A rotary table turns at up to 33.3 rpm through a 60:1 worm drive; this is the driven wheel. Stations run rearward from its front face, which rests on a spacer.

- Worm: nitrided steel, single start, right-hand, module 4. Its axis lies at station 15, 142 from the wheel's axis and square to it. Diameters: outside 51, pitch 43, root 33. Its two flanks have leads of 12.747 and 12.495, and it can be slid up to 6 along its axis to take up play.
- Spindle: 150 diameter. Eight M10 threads on 176 start 16 in front of the wheel. Two 10 mm dowels, opposite each other on 176, stand 22.5° from a thread and reach station 24.
- Room: a 252 bore, through which the wheel enters, with a wall at station 33.
- Peak torque 939 Nm; both directions; oil bath.
- Little lost motion.
- 50 a year. A special hob is to be avoided.

The worm slides over the teeth at π × 0.043 × 2,000 / 60 = 4.5 m/s, so the wheel is CuSn12 bronze, which runs well on nitrided steel. The blank is turned. The teeth are then milled on five axes, because a worm with two leads would need a hob of its own.

The 60 teeth are throated: their gaps wrap round the worm, so contact is a line and not a point. That spreads a tooth force of 939 / 0.1205 = 7.8 kN. Toward both faces the flanks ease off by 0.04, which draws oil in.

The outside is 251, to pass the 252 bore. The width is 30, which leaves 3 mm to the wall behind. A 10 mm screw head would strike there, so the M10 heads are sunk 11 deep.

Two reamed holes take the dowels. Each pin carries 939 / (2 × 0.088) = 5.3 kN, or 68 MPa in shear, so the torque need not rely on screw friction. A 1.5 chamfer leads the bore onto the spindle.

The part in FreeCAD (millimetres):

```python
"""Worm wheel. Z runs rearward along its axis; the front face, station 0, lies at z = 41."""

from math import acos, asin, atan2, cos, degrees, hypot, pi, radians, sin, tan
import FreeCAD as App
import Part
from FreeCAD import Vector

PZ = Vector(0, 0, 1)
NZ = Vector(0, 0, -1)


def circle_of(count, diameter, z, start=0.0):
    """Evenly spaced places on a bolt circle about Z."""
    angles = [radians(start + 360 * k / count) for k in range(count)]
    return [Vector(diameter / 2 * cos(a), diameter / 2 * sin(a), z) for a in angles]


CLEARANCE = {3: 3.4, 4: 4.5, 5: 5.5, 6: 6.6, 8: 9, 10: 11, 12: 13.5, 16: 17.5}
COUNTERBORE = {4: 8, 5: 10, 6: 11, 8: 14, 10: 17.5, 12: 20, 16: 26}
HEAD_SINK = {d: d + 1 for d in COUNTERBORE}  # a cap screw's head lies 1 under the face
SPINDLE_D = 150
BEARING_W = 25
WHEEL_FRONT = 41
WHEEL_W = 30
WHEEL_LEAD_IN = 1.5
SPINDLE_PCD = 176
WHEEL_SCREWS = circle_of(8, SPINDLE_PCD, WHEEL_FRONT + WHEEL_W)
DOWEL_D = 10
WHEEL_DOWELS = circle_of(2, SPINDLE_PCD, BEARING_W, 22.5)
PRESSURE_ANGLE = radians(20)
WORM_MODULE, WHEEL_TEETH, WORM_PITCH_D, WORM_CENTRES = 4, 60, 43, 142
LEAD_ANGLE = asin(WORM_MODULE / WORM_PITCH_D)
WHEEL_PITCH_D = WORM_MODULE * WHEEL_TEETH / cos(LEAD_ANGLE)
LEAD_SPLIT, WORM_BACKLASH, WHEEL_BACKLASH = 0.01, 0.02, 0.02  # flank leads 1% either side: sliding the worm 1 mm toward -X takes up 0.02
WORM_OD = 51
WORM_ROOT_D = 33
WHEEL_OD, TIP_CLEARANCE, WHEEL_CROWN = 251, 1, 0.04  # the flanks ease off toward both faces, which draws the oil in
THROAT_R = WORM_ROOT_D / 2 + TIP_CLEARANCE
WORM_X = WHEEL_FRONT + WHEEL_W / 2


def on_level(places, z):
    return [Vector(p.x, p.y, z) for p in places]


def holes(shape, places, way, *steps):
    """Holes from places along way; each step is (diameter, depth)."""
    for d, depth in steps:
        shape = shape.cut([Part.makeCylinder(d / 2, depth, p, way) for p in places])
    return shape


def counterbored(shape, places, way, d, through):
    return holes(shape, places, way, (CLEARANCE[d], through), (COUNTERBORE[d], HEAD_SINK[d]))


def involute(angle):
    return tan(angle) - angle


def base_radius(module, teeth, helix=0.0):
    return module * teeth / 2 / (cos(helix) ** 2 + tan(PRESSURE_ANGLE) ** 2) ** 0.5


def worm_flank(side):
    """Lead and angle of the worm's flank that faces side (1 or -1), and its station on the root cylinder.

    Both flanks have the wheel's base pitch, so each rolls on a pitch circle of its own."""
    base_r = base_radius(WORM_MODULE, WHEEL_TEETH, LEAD_ANGLE)
    rolling_r = WHEEL_PITCH_D / 2 * (1 + side * LEAD_SPLIT)
    angle = acos(base_r / rolling_r)
    half_gap = rolling_r * (pi / 2 / WHEEL_TEETH + involute(angle) - involute(acos(2 * base_r / WHEEL_PITCH_D)))
    at_root = half_gap - WORM_BACKLASH / 2 + (WORM_CENTRES - rolling_r - WORM_ROOT_D / 2) * tan(angle)
    return 2 * pi * rolling_r / WHEEL_TEETH, angle, side * at_root


def wheel_flank(side, height, across):
    """The point of the wheel that the worm's flank touches, so high over the worm's axis and so far from the wheel's middle."""
    lead, angle, at_root = worm_flank(side)
    rolling_r, r = lead * WHEEL_TEETH / (2 * pi), hypot(height, across)
    station = at_root - side * (r - WORM_ROOT_D / 2) * tan(angle) + lead * atan2(across, height) / (2 * pi)
    station += side * (WHEEL_BACKLASH / 2 + WHEEL_CROWN * (2 * across / WHEEL_W) ** 2)
    slope = side * tan(angle) * height / r + lead * across / (2 * pi * r * r)
    contact = (height + rolling_r - WORM_CENTRES) / slope
    turn = App.Rotation(PZ, degrees((station - contact) / rolling_r))
    return turn.multVec(Vector(contact, height - WORM_CENTRES, 0))


def spline(points, parameters):
    curve = Part.BSplineCurve()
    curve.interpolate(Points=points, Parameters=parameters)
    return curve.toShape()


def wheel_gap():
    """One tooth gap of the throated wheel; it wraps round the worm, so that the teeth bear along a line."""
    rim, steps = WORM_CENTRES - WHEEL_OD / 2 - TIP_CLEARANCE / 2, [k / 5 for k in range(6)]
    sections = []
    for across in (k * (WHEEL_W + 2) / 6 for k in range(-3, 4)):
        foot, root = (((WORM_OD / 2 + over) ** 2 - across ** 2) ** 0.5 for over in (TIP_CLEARANCE / 2, TIP_CLEARANCE))
        left, right = ([wheel_flank(side, rim + (foot - rim) * t, across) for t in steps] for side in (-1, 1))
        bottom = (left[-1] + right[-1]).normalize() * (WORM_CENTRES - root)
        section = Part.Wire([
            spline(left, steps),
            Part.Arc(left[-1], bottom, right[-1]).toShape(),
            spline(right, steps),
            Part.LineSegment(right[0], left[0]).toShape(),
        ])
        sections.append(section.translated(Vector(0, 0, WORM_X + across)))
    return Part.makeLoft(sections, True, False, False, 8)


def wheel_blank():
    back = WHEEL_FRONT + WHEEL_W
    bore_r, rim_r = SPINDLE_D / 2, WHEEL_OD / 2
    corners = [
        (bore_r, WHEEL_FRONT + WHEEL_LEAD_IN),
        (bore_r + WHEEL_LEAD_IN, WHEEL_FRONT),
        (rim_r - 1, WHEEL_FRONT),
        (rim_r, WHEEL_FRONT + 1),
        (rim_r, back - 1),
        (rim_r - 1, back),
        (bore_r, back),
    ]
    points = [Vector(r, 0, z) for r, z in corners]
    section = Part.Face(Part.makePolygon(points + points[:1]))
    return section.revolve(Vector(0, 0, 0), PZ, 360)


gap = wheel_gap()
wheel = wheel_blank()
wheel = wheel.cut(Part.makeTorus(WORM_CENTRES, THROAT_R, Vector(0, 0, WORM_X)))
wheel = wheel.cut([gap.rotated(Vector(0, 0, 0), PZ, 360 * k / WHEEL_TEETH) for k in range(WHEEL_TEETH)])
wheel = counterbored(wheel, WHEEL_SCREWS, NZ, 10, WHEEL_W)
wheel = holes(wheel, on_level(WHEEL_DOWELS, WHEEL_FRONT), PZ, (DOWEL_D, WHEEL_W))

result = wheel
Part.show(result)
```
